- Guides the motor leads of a robot's tool head where they cross its swing axis. It turns with the head, ±120°, while the leads wind on and off.
- Datum: the seat on the head and the swing axis; heights in mm from the seat, places (x, y) on it.
- Head: M3 threads at (±8, 6). The leads leave a slot 26 wide and 8 high, centred at (0, -7). An earth lug with an M3 screw sits on bare metal at (0, 9.5). Two 2 mm pins stand 0.8 proud of the seat, at (9, 0) and (-4, 0).
- A fixed cap surrounds the drum with a 31 bore, from height 2 to 19.
- A fixed cover closes the space at height 36.
- Leads: one braided bundle about 7 thick, to be wound beyond the cap, on the largest radius that passes its bore. It must be tied to the drum.
- Up to 311°/s, two shifts a day; 1,000 a year.

The cap's bore sets the size. A 30 mm drum passes it with 0.5 mm all round, so the bundle bends on 15 mm inside. At 34 mm high, the drum ends 2 mm under the cover.

It is a cup with a 2 mm wall and floor, because the leads come up inside it. Openings in the floor let them through from the head's slot, clear the head's two pins and leave the earth lug on bare metal. Two screws hold the floor down.

Over the top 8 mm, one side of the wall is cut away. The bundle leaves there and lies on the outside in that lane. A 3 mm hole through the wall beside the gap takes the cable tie, so winding never pulls on the leads inside. The hole is centred at y = -5.9, which leaves 2.1 mm of wall between it and the corner of the gap. At y = -7.4, only 0.6 mm would be left, and a tight tie could crack it.

Acetal is smooth and kind to a moving braid. The drum is turned, milled from both ends and tumbled, so that no sharp edge meets the leads.

The part in build123d (millimetres):

```python
"""Lead drum."""

import math
from collections import namedtuple
from build123d import *

def polar(r, angle, about=(0, 0)):
    return (about[0] + r * math.cos(math.radians(angle)), about[1] + r * math.sin(math.radians(angle)))


def rect(u0, u1, v0, v1, r=0):
    """An outline is a list of circles (u, v, r), anticlockwise, joined by their tangents; a negative r is hollow."""
    return [(u1 - r, v0 + r, r), (u1 - r, v1 - r, r), (u0 + r, v1 - r, r), (u0 + r, v0 + r, r)]


def tap_drill(d, pitch):
    return round(d - pitch, 1)


Cut = namedtuple("Cut", "kind side top bottom where d extra", defaults=(0, 0))
DRAFT = 1.5
LEAD_IN = 0.5
SEAL_LEAD, SEAL_ANGLE = 2.5, 20  # the cone that eases an O-ring or a lip seal into its bore, ISO 3601-2
DRILL_POINT = 140
PITCH = {3: 0.5, 4: 0.7, 5: 0.8, 6: 1, 8: 1.25, 10: 1.5, 12: 1.75, 16: 2}
CLEAR = {3: 3.4, 4: 4.5, 5: 5.5, 6: 6.6, 8: 9, 10: 11, 12: 14, 16: 18}
DRUM_D, DRUM_WALL, DRUM_HEIGHT, DRUM_LANE, DRUM_TIE, DRUM_SCREWS = 30, 2, 34, 8, -25, [(-8, 6), (8, 6)]  # the tie's angle leaves 2.1 of wall beside the gap
HEAD_EARTH = (0, 9.5)
Turned = namedtuple("Turned", "outside inside")
LEAD_DRUM = Turned([(DRUM_D, 0, DRUM_HEIGHT)], [(DRUM_D - 2 * DRUM_WALL, DRUM_WALL, DRUM_HEIGHT)])
DRUM_CUTS = {
    "gap": Cut("pocket", "+Z", DRUM_HEIGHT, DRUM_HEIGHT - DRUM_LANE, rect(-17, 17, -19, -9.5, 3.5)),
    "lead opening": Cut("pocket", "-Z", 0, DRUM_WALL + 0.5, [(6.5, -8, 2.5), (10.3, -0.5, 2.5), (-10.3, -0.5, 2.5), (-6.5, -8, 2.5)]),
    "earth opening": Cut("pocket", "-Z", 0, DRUM_WALL + 0.5, [(0, 0, 3.4), (*HEAD_EARTH, 3.4)]),
    "screw holes": Cut("drill", "-Z", 0, DRUM_WALL + 0.5, DRUM_SCREWS, CLEAR[3]),
}
DRUM_TIE_HOLE = {"tie hole": Cut("drill", "+X", DRUM_D / 2, DRUM_D / 2 - 7, [(polar(DRUM_D / 2 - 1, DRUM_TIE)[1], DRUM_HEIGHT - DRUM_LANE)], 3)}


def spot(axis, level, u=0, v=0):
    """The point at level along an axis, with u and v along the two others."""
    k = "XYZ".index(axis[-1])
    return Vector(*(u, v)[:k], level, *(u, v)[k:])


def way(side):
    return spot(side, -1 if side[0] == "-" else 1)


def seat(side, level, u=0, v=0):
    """A place whose z points to that side."""
    return Plane(spot(side, level, u, v), x_dir=(0, 1, 0) if side[-1] == "X" else (1, 0, 0), z_dir=way(side)).location


def tangents(circles, grow=0):
    """For each circle of an outline: where the outline meets it, the middle of its arc, where it leaves, and its radius."""
    pairs = zip(circles, circles[1:] + circles[:1])
    normals = [math.degrees(math.atan2(b[1] - a[1], b[0] - a[0]) - math.acos((a[2] - b[2]) / math.dist(a[:2], b[:2]))) for a, b in pairs]
    arcs = []
    for (u, v, r), before, after in zip(circles, normals[-1:] + normals, normals):
        sweep = (after - before) % 360 if r >= 0 else -((before - after) % 360)
        arcs.append((*(polar(r + grow, before + sweep * k, (u, v)) for k in (0, 0.5, 1)), r + grow))
    return arcs


def outline(axis, level, circles, grow=0):
    """The sketch of an outline, square to an axis."""
    if len(circles) == 1:
        return Face(Wire.make_circle(circles[0][2] + grow, Plane(seat(axis[-1], level, *circles[0][:2]))))
    arcs, edges = tangents(circles, grow), []
    for (start, middle, end, r), following in zip(arcs, arcs[1:] + arcs[:1]):
        if r:
            edges.append(Edge.make_three_point_arc(*(spot(axis, level, *p) for p in (start, middle, end))))
        edges.append(Edge.make_line(spot(axis, level, *end), spot(axis, level, *following[0])))
    return Face(Wire(edges))


def slab(axis, start, end, circles, mode=Mode.ADD):
    """Extrudes an outline along an axis."""
    extrude(outline(axis, start, circles), abs(end - start), dir=spot(axis, end - start).normalized(), mode=mode)


def half_section(points):
    return Face(Wire.make_polygon([(r, 0, z) for r, z in points]))


def spin(points, mode=Mode.ADD):
    """Revolves a half section (r, z) about z."""
    revolve(half_section(points), Axis.Z, mode=mode)


def stepped(steps, inside=False):
    """The profile (r, z) of turned steps, with a lead-in on each outward edge."""
    s, points = -1 if inside else 1, []
    for k, (d, z0, z1) in enumerate(steps):
        c = min(LEAD_IN if d > 23 else 0.3, (z1 - z0) / 4)
        first, last = (not 0 <= n < len(steps) or s * steps[n][0] < s * d for n in (k - 1, k + 1))
        points += [(d / 2 - s * c, z0), (d / 2, z0 + c)] if first else [(d / 2, z0)]
        points += [(d / 2, z1 - c), (d / 2 - s * c, z1)] if last else [(d / 2, z1)]
    return points


def profiles(piece):
    """Outside and inside profile of a turned piece, both with z rising; a blind bore ends square."""
    outer, inner = stepped(piece.outside), stepped(piece.inside, True)
    low, high = outer[0][1], outer[-1][1]
    if not inner:
        return outer, [(0, low), (0, high)]
    if inner[0][1] > low:
        inner[:2] = [(0, low), (0, inner[0][1]), (inner[1][0], inner[0][1])]
    if inner[-1][1] < high:
        inner[-2:] = [(inner[-2][0], inner[-1][1]), (0, inner[-1][1]), (0, high)]
    return outer, inner


def turn(piece):
    outer, inner = profiles(piece)
    spin(outer + inner[::-1])


def drafted(axis, start, end, circles, parting=0, edges=(0, 0), draft=DRAFT):
    """A cast or moulded body: the outline holds at the parting and narrows away from it; edges rounds its two ends."""
    widest = min(max(parting, min(start, end)), max(start, end))
    levels = list(dict.fromkeys((start, widest, end)))
    solid = Solid.make_loft([outline(axis, z, circles, -abs(z - widest) * math.tan(math.radians(draft))).outer_wire() for z in levels], ruled=True)
    for level, radius in zip((start, end), edges):
        if radius:
            rim = min(solid.faces(), key=lambda f: abs(f.center().dot(way(axis)) - level))
            solid = solid.fillet(radius, rim.edges())
    return solid


def hole_profile(cut):
    """Half section of a bored, drilled, reamed or tapped hole, down from its mouth."""
    r, depth, cone = cut.d / 2, abs(cut.top - cut.bottom), 1 / math.tan(math.radians(DRILL_POINT / 2))
    if cut.kind == "ring":
        return [(cut.extra / 2, 0), (r, 0), (r, -depth), (cut.extra / 2, -depth)]
    bevel = LEAD_IN if cut.kind == "fit" else cut.extra / 2 - r if cut.kind == "drill" else 0
    mouth = [(0, 0), (r + bevel, 0), (r, -bevel)] if bevel > 0 else [(0, 0), (r, 0)]
    if cut.kind == "seal":
        mouth = [(0, 0), (r + SEAL_LEAD * math.tan(math.radians(SEAL_ANGLE)), 0), (r, -SEAL_LEAD)]
    if cut.kind in ("tap", "ream"):
        pitch = cut.kind == "tap" and (cut.extra or PITCH[cut.d])
        core, under = (tap_drill(cut.d, pitch) / 2, 2 * pitch) if pitch else (round(cut.d - 0.2, 1) / 2, 1)
        return mouth + [(r, -depth), (core, -depth), (core, -depth - under), (0, -depth - under - core * cone)]
    return mouth + [(r, -depth), (0, -depth - r * cone * (cut.kind == "drill"))]


def machine(cuts):
    """Takes the machined features off the piece, one after another."""
    for cut in cuts.values():
        if cut.kind in ("face", "pocket"):
            slab(cut.side, cut.top, cut.bottom, cut.where, Mode.SUBTRACT)
        elif cut.kind == "notch":
            add(drafted(cut.side, cut.top, cut.bottom, [(*end, abs(cut.top - cut.bottom) + 0.05) for end in cut.where], cut.top, draft=45), mode=Mode.SUBTRACT)
        else:
            tool = Solid.revolve(half_section(hole_profile(cut)), 360, Axis.Z)
            with Locations([seat(cut.side, cut.top, *place) for place in cut.where]):
                add(tool, mode=Mode.SUBTRACT)


with BuildPart() as drum:
    turn(LEAD_DRUM)
    machine(DRUM_CUTS | DRUM_TIE_HOLE)

result = drum.part
```
